Thumbs press a handheld game's circuit board with 10 N, and this back half must carry it: the underside lies at z=5.2 above the middle of the back, and the presses fall at x=±55.4, y up to ±26.6, and along y=−32.1, x up to ±23. Its outline is 152×93 mm, narrowing 6° a side beyond x=±38.5; the top half has a rebate 0.7 mm inside it, z=6.5–7.3, and 4.2 mm screw bosses ending at z=3.3 at (±67,±32), (31.5,−35), (−31.5,35). Two CR2032 cells at (±12,13) lie on a 50 mm door (top z=1.2) that runs from y=−2.5 to the edge and slides out 3 mm, with 5 mm tabs at x=±20, y=−2.5 and 35, a 7.4 mm cup at (0,29) and a 0.6 mm catch; spring lips reach past the cells toward −y. A 20 mm sounder at (38,−14) must be heard on a table; 100,000 a year.

The 10 N presses decide the inside. Ribs 1 mm thick stand under both button lines and under the key row, and rise to z=5.2, where they touch the board. The walls of the cell wells reach the same height and help.

It is injection moulded in ABS, parted at the ledge below the lip, with a 1.4 mm floor and sides 1.8 mm thick at the ledge and 1.4 mm on the bevel. The lip is 0.9 mm thick and has 0.2 mm of play in the rebate. Screw heads sink into 2 mm counterbores and clamp 1.3 mm of plastic against the bosses.

The wells are 20.3 mm across for 20 mm cells, each with a notch for a fingernail on its outer side. The door's bay has a 1.2 mm roof, slotted for the tabs, the cup's 3 mm slide and the spring lips, and a dimple for the catch.

The sounder's rim sits on a ring 1.2 mm wide at z=3. Six 1.8 mm holes below it open into a channel 0.3 mm deep, so a table top doesn't cover them.

CAD program (FreeCAD, mm):

```python
"""Lower shell."""

import FreeCAD as App
import Part
from FreeCAD import Vector
from math import radians, sin, tan

LENGTH = 152
WIDTH = 93
CORNER_R = 5
GROOVE_X = 38.5
TAPER = 6
BAND_Z = 3.7
LEDGE_Z = 5.5
BEVEL, BEVEL_STEP, BAND_R, BAND_DRAFT, DRAFT = 35, 1.4, 0.5, 5, 1  # the bevel starts BEVEL_STEP inside the outline
CHANNEL_X, CHANNEL_W, CHANNEL_DEPTH = 38, 5.5, 0.3  # two shallow channels
WALL = 1.8
FLOOR = 1.4
RIB = 1
ROOT_R = 0.3
LIP_INSET, LIP_Z = 0.9, 7.3  # the lower shell's lip seats in a rebate
PLAY = 0.2  # a side, round what slides or is laid in
BUTTON_X = 55.4
FIRE_Y = -22.7
PAIR_Y = 17.6
PAIR_PITCH = 18
KEYS = 5
KEY_PITCH = 11.5
KEY_Y = -32.1
CAP_R = 0.7
BOARD_Z = 5.2
DOME_D = 5.8
CLEAR_D = 2.3
COUNTERBORE_D = 4.4
HEAD_Z = 2
BOSS_Z = 3.3
CORNER_SCREW = (67, 32)
SIDE_SCREW = (31.5, -35)
DOOR_SCREW = (0, 29)
LOCK_CUP_D = 7.4
WELL_D = 20.3
CELL_X, CELL_Y, BAY_WALL = 12, 13, 1.2
LEAD_W = 2.5
DOOR_W, DOOR_Y, DOOR_T, DOOR_LAND, DOOR_SLIDE = 50, -2.5, 1.2, 0.6, 3
TAB_X = 20
TAB_W = 5
TAB_T = 1.2
TAB_LAP = 2.6
HOOK_Y = 35
CATCH_W = 6
CATCH_SLIT = 1
BUMP_H = 0.6
BUMP_RAMP = 30
NAIL_L, NAIL_W = 6, 4
PIEZO_AT = (CHANNEL_X, -14)
PIEZO_D = 20
PIEZO_Z = 3
SOUND_D, SOUND_PITCH, SOUND_HOLES = 1.8, 3.2, (2, 3)  # in a channel, so that a table doesn't shut them
BAY_TOP = FLOOR + BAY_WALL
CUP_D = COUNTERBORE_D + 2 * BAY_WALL  # round a sunk screw head
DOOR_END = WIDTH / 2 - BEVEL_STEP - (BAND_Z - (DOOR_T - DOOR_LAND)) * tan(radians(BEVEL))
BUMP_L = BUMP_H + PLAY + BUMP_H / tan(radians(BUMP_RAMP))
KEY_XS = [(i - KEYS // 2) * KEY_PITCH for i in range(KEYS)]
END_DOME_YS = [PAIR_Y + PAIR_PITCH / 2, PAIR_Y - PAIR_PITCH / 2, FIRE_Y]
SIDE_SCREWS = [(s * SIDE_SCREW[0], s * SIDE_SCREW[1]) for s in (1, -1)]
CASE_SCREWS = [(s * CORNER_SCREW[0], t * CORNER_SCREW[1]) for s in (1, -1) for t in (1, -1)] + SIDE_SCREWS
CELLS = [(s * CELL_X, CELL_Y) for s in (-1, 1)]


def block(width, length, height, x, y, z):
    """A box centred on x that runs back from y and up from z."""
    return Part.makeBox(width, length, height, Vector(x - width / 2, y, z))


def drafted_block(width, length, height, taper, x, y, z):
    """A block centred on x and y that narrows on its way up from z."""
    w, l, d = width / 2, length / 2, height * tan(radians(taper))
    wedge = Part.makeWedge(-w, 0, -l, d - l, d - w, w, height, l, l - d, w - d)
    wedge.Placement = App.Placement(Vector(x, y, z), App.Rotation(Vector(1, 0, 0), 90))
    return wedge


def drafted_posts(points, radius, height, taper, z):
    """Round posts that narrow on their way up from z."""
    top = radius - height * tan(radians(taper))
    return [Part.makeCone(radius, top, height, Vector(x, y, z)) for x, y in points]


def holes(points, diameter, height):
    return [Part.makeCylinder(diameter / 2, height, Vector(x, y, 0)) for x, y in points]


def rounded(corners, z):
    """A closed wire at z round the corners, each given as x, y and radius."""
    bends = []
    for i, (x, y, r) in enumerate(corners):
        corner = Vector(x, y, z)
        back = (Vector(*corners[i - 1][:2], z) - corner).normalize()
        ahead = (Vector(*corners[(i + 1) % len(corners)][:2], z) - corner).normalize()
        half = back.getAngle(ahead) / 2
        reach = r / tan(half)
        middle = corner + (back + ahead).normalize() * (r / sin(half) - r)
        bends.append((corner + back * reach, middle, corner + ahead * reach, r))
    edges = []
    for i, (start, middle, end, r) in enumerate(bends):
        edges.append(Part.LineSegment(bends[i - 1][2], start).toShape())
        if r:
            edges.append(Part.Arc(start, middle, end).toShape())
    return Part.Wire(edges)


def rounded_rect(width, length, radius, z):
    w, l = width / 2, length / 2
    return rounded([(-w, -l, radius), (w, -l, radius), (w, l, radius), (-w, l, radius)], z)


def plan(z, inset=0):
    """The outline of the case."""
    end = LENGTH / 2 - inset
    groove = GROOVE_X - inset * tan(radians(TAPER / 2))
    side = WIDTH / 2 - inset
    end_side = side - (end - groove) * tan(radians(TAPER))
    r = CORNER_R - inset
    corners = [
        (-end, -end_side, r),
        (-groove, -side, 0),
        (groove, -side, 0),
        (end, -end_side, r),
        (end, end_side, r),
        (groove, side, 0),
        (-groove, side, 0),
        (-end, end_side, r),
    ]
    return rounded(corners, z)


def tapered(inset, z, end_z, taper):
    """The inset outline at z, drawn in by the taper on its way to end_z."""
    end_inset = inset + abs(end_z - z) * tan(radians(taper))
    return Part.makeLoft([plan(z, inset), plan(end_z, end_inset)], True)


def lower_outside():
    """The lower shell up to its ledge, before it is hollowed."""
    body = tapered(0, LEDGE_Z, BAND_Z, BAND_DRAFT)
    body = body.makeFillet(BAND_R, [e for e in body.Edges if e.CenterOfMass.z < BAND_Z + 0.01])
    body = body.fuse(tapered(BEVEL_STEP, BAND_Z, 0, BEVEL))
    body = body.cut([block(CHANNEL_W, WIDTH, CHANNEL_DEPTH, x, -WIDTH / 2, 0) for x in (-CHANNEL_X, CHANNEL_X)])
    # Counterbores, the door's bay and the dimple for its catch
    body = body.cut(drafted_posts(CASE_SCREWS, COUNTERBORE_D / 2, HEAD_Z, DRAFT, 0))
    flare = FLOOR * tan(radians(DRAFT))
    body = body.cut(
        drafted_block(
            DOOR_W + 2 * PLAY + 2 * flare, WIDTH + 2 * flare, FLOOR, DRAFT, 0, DOOR_Y + WIDTH / 2, 0
        )
    )
    dimple_l = BUMP_L - PLAY / 2
    dimple_y = DOOR_END - BUMP_L / 2 - PLAY / 2
    return body.cut(
        block(CATCH_W + CATCH_SLIT, dimple_l, BUMP_H + PLAY / 2, 0, dimple_y - dimple_l / 2, DOOR_T)
    )


ledge_inset = WALL + (LIP_Z - LEDGE_Z) * tan(radians(DRAFT / 2))
room = tapered(WALL, LIP_Z, LEDGE_Z, DRAFT / 2).fuse(tapered(ledge_inset, LEDGE_Z, FLOOR, BEVEL))
# Roof of the bay, screw bosses, the sounder's ring
room = room.cut(block(DOOR_W + 2 * (PLAY + BAY_WALL), WIDTH, BAY_WALL, 0, DOOR_Y - BAY_WALL, FLOOR))
room = room.cut(drafted_posts(CASE_SCREWS, CUP_D / 2, BOSS_Z - FLOOR, DRAFT, FLOOR))
piezo = Vector(*PIEZO_AT, FLOOR)
ring = Part.makeCylinder(PIEZO_D / 2 + PLAY, PIEZO_Z - FLOOR, piezo)
room = room.cut(ring.cut(Part.makeCylinder(PIEZO_D / 2 - RIB, PIEZO_Z - FLOOR, piezo)))
# Cell wells and the ribs under the keys, which all carry the board
well_h = BOARD_Z - FLOOR
room = room.cut(drafted_posts(CELLS, WELL_D / 2 + BAY_WALL, well_h, DRAFT / 2, FLOOR))
room = room.cut(
    [
        drafted_block(RIB, 2 * max(END_DOME_YS) + DOME_D, well_h, DRAFT / 2, x, 0, FLOOR)
        for x in (-BUTTON_X, BUTTON_X)
    ]
)
room = room.cut(drafted_block(2 * KEY_XS[-1] + DOME_D, RIB, well_h, DRAFT / 2, 0, KEY_Y, FLOOR))
# The roots of what stands on the floor, not the foot of the outer wall
root_x, root_y = CORNER_SCREW[0] + 1, abs(SIDE_SCREW[1]) + 1
roots = []
for edge in room.Edges:
    centre = edge.CenterOfMass
    if centre.z < FLOOR + 0.01 and abs(centre.x) < root_x and abs(centre.y) < root_y:
        roots.append(edge)
room = room.makeFillet(ROOT_R, roots)
room = room.fuse(  # way for the plus contact
    [block(WELL_D, NAIL_W, BOARD_Z - BAY_TOP, x, y - WELL_D / 2 - NAIL_W / 2, BAY_TOP) for x, y in CELLS]
)

shell = lower_outside().fuse(tapered(LIP_INSET, LEDGE_Z, LIP_Z, DRAFT / 2)).cut(room)
# Through the floor
shell = shell.cut(holes(CASE_SCREWS, CLEAR_D, BOSS_Z))
columns, rows = SOUND_HOLES
sound_points = [
    (PIEZO_AT[0] + (i - (columns - 1) / 2) * SOUND_PITCH, PIEZO_AT[1] + (j - (rows - 1) / 2) * SOUND_PITCH)
    for i in range(columns)
    for j in range(rows)
]
shell = shell.cut(holes(sound_points, SOUND_D, BOSS_Z))
# Through the roof of the bay: wells with a nail notch on the outer side, slots for the leaves' lips and the door's tabs, hooks and cup
flare = well_h * tan(radians(DRAFT / 2))
well = Part.makeCone(WELL_D / 2, WELL_D / 2 + flare, well_h)
notch_low = rounded_rect(NAIL_W, NAIL_L, CAP_R, 0)
notch_high = rounded_rect(NAIL_W + 2 * flare, NAIL_L + 2 * flare, CAP_R + flare, well_h)
notch = Part.makeLoft([notch_low, notch_high], True)
for s in (-1, 1):
    shell = shell.cut(well.translated(Vector(s * CELL_X, CELL_Y, FLOOR)))
    shell = shell.cut(notch.translated(Vector(s * (CELL_X + WELL_D / 2), CELL_Y, FLOOR)))
lip_slot = Part.Face(rounded_rect(LEAD_W + 2 * RIB, NAIL_W, CAP_R, FLOOR)).extrude(Vector(0, 0, BAY_WALL))
shell = shell.cut([lip_slot.translated(Vector(x, y - WELL_D / 2, 0)) for x, y in CELLS])
for x in (TAB_X, -TAB_X):
    shell = shell.cut(
        block(TAB_W + 2 * PLAY, TAB_LAP + TAB_T + DOOR_SLIDE + PLAY, BAY_WALL, x, DOOR_Y - TAB_LAP, FLOOR)
    )
    shell = shell.cut(block(TAB_W + 2 * PLAY, PLAY + TAB_T + DOOR_SLIDE, BAY_WALL, x, HOOK_Y - PLAY, FLOOR))
cup_slot_w = LOCK_CUP_D + 4 * PLAY
cup_r = cup_slot_w / 2
cup_x, cup_y = DOOR_SCREW
cup_end = cup_y + DOOR_SLIDE
front_left, front_right = Vector(cup_x - cup_r, cup_y, FLOOR), Vector(cup_x + cup_r, cup_y, FLOOR)
back_left, back_right = Vector(cup_x - cup_r, cup_end, FLOOR), Vector(cup_x + cup_r, cup_end, FLOOR)
cup_slot = Part.Wire(
    [
        Part.Arc(front_left, Vector(cup_x, cup_y - cup_r, FLOOR), front_right).toShape(),
        Part.LineSegment(front_right, back_right).toShape(),
        Part.Arc(back_right, Vector(cup_x, cup_end + cup_r, FLOOR), back_left).toShape(),
        Part.LineSegment(back_left, front_left).toShape(),
    ]
)
shell = shell.cut(Part.Face(cup_slot).extrude(Vector(0, 0, BAY_WALL)))

result = shell.removeSplitter()
Part.show(result)
```
